On top of a robot's shoulder a glowing ring shows the arm's state to people around it. The ring also closes the shoulder's upper opening, together with an opaque lid.

- Shoulder: flat machined face, 150 mm outside and 128 mm inside, with four M3 threads on a 141 mm circle.
- Lid: a disc of 106 mm with a 3 mm edge, glued in last and flush at its edge. An LED ring, 90 mm outside and 3 mm thick, is already stuck under it.
- The light must be seen from all sides, without bright dots.
- IP54; wires come up from below.
- Rounded outside, no proud screw heads, at most 20 mm high.
- 60 a year, removable with a hex key.

The part must pass light and scatter it, so I print it in translucent resin. At this volume no mould pays, and the LEDs blur into an even glow inside the material.

It is a low ring, 150 mm across and 14 mm high, with a domed outside. The inside is a cone that narrows from about 125 mm at the shoulder to 98 mm under the lid. The LEDs shine out through this sloping body, and the 90 mm LED ring still passes the opening when the lid is set in.

A recess 106.4 mm wide and 3 mm deep takes the lid, on a ledge 2.5 mm thick and about 4 mm wide that gives the glue its area. Underneath, a groove on a 132 mm circle holds a 2 mm O-ring, squeezed by 0.4 mm. The four M3 heads sit in notches open to the rim, outside the seal and within the 150 mm outline. The side starts upright at the rim, with a `lean` of 0 in `LIGHT_CAP`, so that no head stands proud: at the top of the heads, 5.5 mm up, the side lies 73.7 mm from the axis, and the heads reach only 73.25 mm. With a `lean` of 9 the side would slope in from the rim, and their outer edges would stand about 2 mm out of it.

The model, in CadQuery:

```python
"""Shoulder light ring."""

import cadquery as cq

CLEARANCE = {3: 3.4, 4: 4.5, 5: 5.5, 6: 6.6, 8: 9, 10: 11, 12: 13.5, 16: 17.5}


class CAP:
    wall, lip = 2.5, 11
    screw, screws, inset, notch = 3, 4, 4.5, 6.4
    groove, groove_wide, seal_inset = 1.6, 2.7, 9


class LIGHT_CAP:
    d, high, flat, full = 150, 14, 112, 0.8
    lean = 0  # upright at the rim, so that the screws' heads stay within the side


class SHOULDER_LID:
    d, thick, ledge = 106, 3, 4


def dome_section(cap, steps=64):
    radius, high = cap.d / 2, cap.high
    ends = [(radius, 0), (radius - cap.lean, high), (cap.flat / 2, high)]
    points = []
    for k in range(steps + 1):
        t = k / steps
        weights = [(1 - t) ** 2, 2 * cap.full * t * (1 - t), t ** 2]
        points.append(tuple(sum(w * p[i] for w, p in zip(weights, ends)) / sum(weights) for i in (0, 1)))
    return (
        cq.Workplane("XZ")
        .spline(points)
        .lineTo(0, high)
        .lineTo(0, 0)
        .close()
    )


def screw_notches(cap):
    """The seats of the screws' heads are open to the rim."""
    return (
        cq.Workplane("XY", origin=(0, 0, CAP.wall))
        .polarArray(cap.d / 2 - CAP.inset / 2, 180 / CAP.screws, 360, CAP.screws)
        .slot2D(CAP.inset + CAP.notch, CAP.notch)
        .extrude(cap.high)
    )


window, high = SHOULDER_LID.d - 2 * SHOULDER_LID.ledge, LIGHT_CAP.high
seal = LIGHT_CAP.d - 2 * CAP.seal_inset

opening = (
    cq.Workplane("XZ")
    .polyline([
        (0, -1),
        (LIGHT_CAP.d / 2 - CAP.lip, -1),
        (window / 2, high - SHOULDER_LID.thick - CAP.wall),
        (window / 2, high),
        (0, high),
    ])
    .close()
    .revolve(360, (0, 0), (0, 1))
)
lid_seat = (
    cq.Workplane("XY", origin=(0, 0, high - SHOULDER_LID.thick))
    .circle((SHOULDER_LID.d + 0.4) / 2)
    .extrude(SHOULDER_LID.thick + 1)
)
seal_groove = (
    cq.Workplane("XY", origin=(0, 0, -1))
    .circle((seal + CAP.groove_wide) / 2)
    .circle((seal - CAP.groove_wide) / 2)
    .extrude(CAP.groove + 1)
)
screw_holes = (
    cq.Workplane("XY", origin=(0, 0, -1))
    .polarArray(LIGHT_CAP.d / 2 - CAP.inset, 180 / CAP.screws, 360, CAP.screws)
    .circle(CLEARANCE[CAP.screw] / 2)
    .extrude(high + 2)
)

ring = (
    dome_section(LIGHT_CAP)
    .revolve(360, (0, 0), (0, 1))
    .cut(opening)
    .cut(lid_seat)
    .cut(seal_groove)
    .cut(screw_notches(LIGHT_CAP))
    .cut(screw_holes)
)

result = ring
```
